- Purpose: the visible outside of a ridge piece on a hand-held pyramid puzzle, carrying two colours.
- Datum: puzzle's middle; +z out through the ridge, x along it.
- The two finished faces lie 22 mm from the middle, normals 35.3° above horizontal towards ±y.
- It closes a hollow body whose 1.6 mm wide rim lies 20.4 mm from the middle, parallel to those faces. Two bosses at x = ±13 end at z = 28; their holes are 2.2 mm across at z = 23 and go deeper.
- Neighbours' sides: 3.4 mm from the middle, parallel to the faces; 3.6 mm, normals 35.3° below horizontal towards ±x. Gap 0.2 mm.
- Each face takes a sticker that starts 3.2 mm from the sharp line of the ridge and 1.9 mm from the cuts; it must lie flat.
- The hand grips the ridge, so no sharp edges and no visible marks on the faces.
- 300,000 a year.

A roof-shaped ABS shell of even 1.6 mm wall fills the space between the body's rim and the finished faces. Solvent cement on the rim holds it.

The ridge is rounded to 1.8 mm. On a 70.5° ridge that takes 1.8/tan 35.3° = 2.5 mm of each face, so a sticker starting at 3.2 mm still lies flat. The rims are rounded to 0.9 mm for the fingers.

Two pegs place the cap. They hang about 12 mm from under the ridge to z = 23, and the last 5 mm sit in the bosses. Along the ridge they measure 2.0 mm at the tip, with half a degree of draft, and leave 0.2 mm in the holes for cement. Round pegs of that size are too thick for a face without marks: 2.2 mm at the root, where a 1.6 mm wall bears about 1 mm, so sink shows on the polished ridge. The pegs are therefore flattened, with the flats along the ridge: 0.7 mm thick at the tip, which the draft brings to 0.9 mm at the root. Across the ridge they are loose in the holes, and the roof centres itself on the rim.

The cap is injection moulded in a polished cavity. The mould parts along the widest line of the rim, so no parting line crosses a face.

The model, in FreeCAD:

```python
"""Edge cap."""

import FreeCAD as App
import Part
from FreeCAD import Vector
from math import asin, cos, degrees, hypot, radians, sin, sqrt, tan

FACE = 22  # middle to face
TIP = 60  # middle to the blunted tip
CUT = 3.5  # middle to each cut
GAP = 0.2  # running gap between pieces
RIDGE_R = 1.8
UPRIGHT_R = 2.5  # where two cuts cross; it pushes a layer that is a little out of line into place
RIM_R = 0.9
WALL, INSIDE_R, DRAFT = 1.6, 0.6, 0.5
PEG_GRIP = 5
EDGE_PEG_D = 2
EDGE_PEG_T = 0.7  # thickness between the flats at the tip; 0.9 at the root, so that no sink shows on the ridge
EDGE_PEG_X = 13
EDGE_BOSS_TOP = 28
RIDGE_LEAN = degrees(asin(1 / sqrt(3)))  # of the faces and sides to the z axis
PEGS = [(-EDGE_PEG_X, 0), (EDGE_PEG_X, 0)]

run, rise = cos(radians(RIDGE_LEAN)), sin(radians(RIDGE_LEAN))


def prism_x(points, half_length):
    """A prism along x, centred on the YZ plane, from its (y, z) corners."""
    corners = [Vector(-half_length, y, z) for y, z in points]
    face = Part.Face(Part.makePolygon(corners + corners[:1]))
    return face.extrude(Vector(2 * half_length, 0, 0))


def prism_y(points, half_length):
    """A prism along y, centred on the XZ plane, from its (x, z) corners."""
    corners = [Vector(x, -half_length, z) for x, z in points]
    face = Part.Face(Part.makePolygon(corners + corners[:1]))
    return face.extrude(Vector(0, 2 * half_length, 0))


def pin(d, height):
    """A drafted peg, boss or hole on the z axis: d across at its foot, wider toward its top."""
    return Part.makeCone(d / 2, d / 2 + height * tan(radians(DRAFT)), height)


def sides():
    """The sliding sides of a piece."""
    own, beside = CUT + GAP / 2, CUT - GAP / 2
    own_y = (TIP * rise - own) / run
    beside_x = (TIP * rise + beside) / run
    across = prism_y(
        [(-beside / run, 0), (beside / run, 0), (beside_x, TIP), (-beside_x, TIP)],
        2 * TIP,
    )
    along = prism_x([(0, own / rise), (own_y, TIP), (-own_y, TIP)], 2 * TIP)
    wedge = along.common(across)
    # all but the edges of the top face
    edges = [e for e in wedge.Edges if e.CenterOfMass.z < TIP - 1]
    return wedge.makeFillet(UPRIGHT_R, edges)


def outside(inset=0):
    """The faces and ridge of the pyramid over a piece."""
    face = FACE - inset
    roof = prism_x([(-face / run, 0), (face / run, 0), (0, face / rise)], TIP)
    ridge = max(roof.Edges, key=lambda e: e.CenterOfMass.z)
    return roof.makeFillet(max(RIDGE_R - inset, INSIDE_R), [ridge])


peg_d = EDGE_PEG_D
peg_end = EDGE_BOSS_TOP - PEG_GRIP

peg_l = TIP - peg_end
half_tip = EDGE_PEG_T / 2
half_top = half_tip + peg_l * tan(radians(DRAFT))

# the flats run along the ridge and are drafted too
flats = prism_x(
    [(-half_tip, 0), (half_tip, 0), (half_top, peg_l), (-half_top, peg_l)],
    peg_d,
)
# a quarter turn puts the seam of the cone where the flats cut it away
cone = pin(peg_d, peg_l)
cone.rotate(Vector(0, 0, 0), Vector(0, 0, 1), 90)
peg = flats.common(cone)
pegs = [peg.translated(Vector(x, y, peg_end)) for x, y in PEGS]
hollow = outside(WALL).cut(pegs)

# the rim is every high edge but the two lines along the rounded ridge
body = sides().common(outside())
rim = [
    e
    for e in body.Edges
    if e.CenterOfMass.z > 20 and hypot(e.CenterOfMass.x, e.CenterOfMass.y) > 5
]
shell = body.makeFillet(RIM_R, rim).cut(hollow)

result = shell
Part.show(result)
```
